A load cart has a steel channel along each edge, open outward. We need a stiffener that supports the channel's flanges and carries the cart's side wall. Sizes are from the cart's centreline (y) and the floor (z).

- Channel: web's outer face at y 855; flanges' inner faces at z 290 and 510, outer faces at z 275 and 525, tips at y 940.
- Side wall: a steel frame whose back face is at y 988, from z 130 to 525. At every stiffener it has a window from z 157 to 414, closed by a removable 3 mm panel whose back face is at y 994. The wall must be backed over its full height against knocks.
- The deck's underside is at z 525. Nothing may hang below z 130.
- On one side of the cart, a tube of 32 mm, 2.5 m long, runs lengthwise at y 960, z 400. It is pushed in through the stiffeners there after they are fixed. Both sides use the same part.
- Near the drive wheels, a bearing pushes up on the lower flange at about y 877, with up to 28 kN for each stiffener.
- Indoor works, dust and wet floors.
- 1,440 a year.

The part is flat and everything it touches lies in one section of the cart, so I cut it by laser from 10 mm S235 and weld it in. It fills the channel between the flanges but for 1 mm. At 220 mm in 220 mm it would jam in a channel that is slightly tight, so its upper edges lie at z 509 and 524. It is clamped against the lower flange for welding, and the welds fill the gap above.

Its lower edge bears on the flange over 73 mm, so 28 kN gives 38.4 MPa on average. The load sits 26.5 mm inward of that edge's middle, which adds 38.4 x 6 x 26.5 / 73 = 84 MPa at the inner end. That makes about 122 MPa, even if the channel's web takes none of it, against a yield of 235 MPa. The upper edge doesn't touch its flange, so the welds there carry whatever the web doesn't take. Two fillets, each with a 5 mm throat, match the plate's 10 mm and see the same 122 MPa at most.

Outside the flange tips it widens to the height of the wall, as one straight edge from z 130 to 524; the deck holds the wall's top 1 mm. It is welded to the wall's frame above and below the window. Between them it stands 6 mm behind the panel, so a knock can push the panel in that far before the plate stops it. Below the channel this becomes a leg that tapers to a 20 mm toe, since only the wall's knocks reach it there.

Two 12 mm snipes keep the plate off the channel's inner corners, where a sharp corner would have to fit exactly. The tube's hole is 34 mm and sits 1 mm high, so the tube lies on its floor. The 2 mm of play lets a long tube pass a row of welded plates. About 11 mm of plate remains between the hole and the plate's outer edge.

The model, in FreeCAD:

```python
"""Gusset. Its own x is the cart's y, from the centreline; its own y is the cart's z, up from the floor."""

import FreeCAD as App
import Part
from FreeCAD import Vector

DECK_W = 2000
DECK_Z = 535
DECK_T = 10
SKIRT_Z = 130
SKIRT_T = 6
UNDER = DECK_Z - DECK_T
INNER_Y = DECK_W / 2 - SKIRT_T
LINER_T = 6
BEAM_W = 100
BEAM_H = 250
BEAM_WALL = 15
DUCT_PLAY = 2
BEAM_Z = UNDER - BEAM_H
EDGE_Y = 840
GUSSET_T, GUSSET_SNIPE, GUSSET_TOE = 10, 12, 20
GUSSET_PLAY = 1  # under the upper flange and the deck
DUCT_D = 32
SIDE_DUCT_Y = 960
SIDE_DUCT_Z = 400


def plate(points, thickness):
    """A polygon, extruded. A third number at a corner chamfers it, or rounds it if negative."""
    corners = [Vector(p[0], p[1], 0) for p in points]
    solid = Part.Face(Part.makePolygon(corners + corners[:1])).extrude(Vector(0, 0, thickness))
    for x, y, size in (p for p in points if len(p) > 2):
        middle = Vector(x, y, thickness / 2)
        corner = [e for e in solid.Edges if e.CenterOfMass.distanceToPoint(middle) < 0.001]
        solid = solid.makeChamfer(size, corner) if size > 0 else solid.makeFillet(-size, corner)
    return solid


leg = True

web, tip, liner = EDGE_Y + BEAM_WALL, EDGE_Y + BEAM_W, INNER_Y - LINER_T
foot = [(tip, BEAM_Z), (liner - GUSSET_TOE, SKIRT_Z, -5), (liner, SKIRT_Z)] if leg else [(tip, SIDE_DUCT_Z - 50), (liner, SIDE_DUCT_Z - 30)]
top = UNDER - GUSSET_PLAY
low, high = BEAM_Z + BEAM_WALL, top - BEAM_WALL
gusset = plate([(web, low, GUSSET_SNIPE), (tip, low), *foot, (liner, top), (tip, top), (tip, high), (web, high, GUSSET_SNIPE)], GUSSET_T)
duct = Part.makeCylinder((DUCT_D + DUCT_PLAY) / 2, GUSSET_T + 2, Vector(SIDE_DUCT_Y, SIDE_DUCT_Z + DUCT_PLAY / 2, -1))
gusset = gusset.cut(duct)

result = gusset
Part.show(result)
```
